This pulley turns the main brush of a floor sweeper at 580 rpm, with up to 9 Nm, by a Z-section V-belt from a motor pulley of 50 mm pitch diameter at 1,300 rpm. Measured from the face of the spindle's outer bearing, the belt's middle runs at 11 mm, the 15 mm spindle ends at 17.8 mm, and its 5 x 5 mm key lies from 2 to 16 mm; an M6 screw with an 18 mm washer clamps the pulley against the bearing's inner ring, 20.4 mm across. Three screw heads stand 2.75 mm proud of that face on a 54 mm circle, belt dust is normal, and 100 are needed a year.

The speeds fix the pitch diameter: 50 x 1,300 / 580 = 112 mm, which is 116 mm outside for a Z belt, with the 38° groove that ISO 4183 gives for this size.

A boss 20 mm across and 4 mm long touches only the inner ring and holds the disc 1.25 mm clear of the screw heads. The whole pulley is 18 mm long, 0.2 more than the spindle, so the washer clamps the pulley and not the shaft end.

The keyway reaches 9.8 mm from the axis and would leave a 0.2 mm skin in the boss, so I open it there with a 6 mm notch. The key presses on 9 x 2 mm of the disc: 1,200 N / 18 mm² = 67 MPa, which 6061-T6 takes easily. It is turned, notched and broached.

CAD program (OpenSCAD, mm):

```openscad
/* Brush pulley. */

$fn = 192;

ARM_IN = 278;
ARM_T = 6;
SPINDLE_END = 307;
BELT_X = 300;
BELT_WIDTH = 10;
GROOVE_DEPTH = 9;
BIG_PULLEY = 116;
GROOVE_ANGLE = 38;  // ISO 4183, section Z

PULLEY_KEYWAY = [5.02, 9.8];
PULLEY_NOTCH = 6;

BEARING_X = ARM_IN + ARM_T - 36;
PULLEY_X = BEARING_X + 41;
PULLEY_TOP = SPINDLE_END - PULLEY_X;
BOSS = 20;
BOSS_HEIGHT = 4;
BORE = 15.02;
CHAMFER = 0.5;

eps = 0.01;

// The half section, as r, z; each outside corner is chamfered.
module half_section(chamfer = CHAMFER) {
    polygon([
        [BORE / 2 + chamfer, 0],
        [BOSS / 2 - chamfer, 0],
        [BOSS / 2, chamfer],
        [BOSS / 2, BOSS_HEIGHT],
        [BIG_PULLEY / 2 - chamfer, BOSS_HEIGHT],
        [BIG_PULLEY / 2, BOSS_HEIGHT + chamfer],
        [BIG_PULLEY / 2, PULLEY_TOP - chamfer],
        [BIG_PULLEY / 2 - chamfer, PULLEY_TOP],
        [BORE / 2 + chamfer, PULLEY_TOP],
        [BORE / 2, PULLEY_TOP - chamfer],
        [BORE / 2, chamfer]
    ]);
}

// The section of a V-groove, as r, z.
module vee(diameter, middle, depth) {
    narrow = BELT_WIDTH / 2 - depth * tan(GROOVE_ANGLE / 2);
    polygon([
        [diameter / 2 + eps, middle - BELT_WIDTH / 2],
        [diameter / 2, middle - BELT_WIDTH / 2],
        [diameter / 2 - depth, middle - narrow],
        [diameter / 2 - depth, middle + narrow],
        [diameter / 2, middle + BELT_WIDTH / 2],
        [diameter / 2 + eps, middle + BELT_WIDTH / 2]
    ]);
}

module keyway(width, depth) {
    translate([0, -width / 2, -eps])
        cube([depth, width, 30]);
}

module boss_notch(width) {
    translate([0, -width / 2, -eps])
        cube([BOSS / 2 + eps, width, BOSS_HEIGHT + eps]);
}

difference() {
    rotate_extrude()
        difference() {
            half_section();
            vee(BIG_PULLEY, BELT_X - PULLEY_X, GROOVE_DEPTH);
        }
    boss_notch(PULLEY_NOTCH);
    keyway(PULLEY_KEYWAY[0], PULLEY_KEYWAY[1]);
}
```
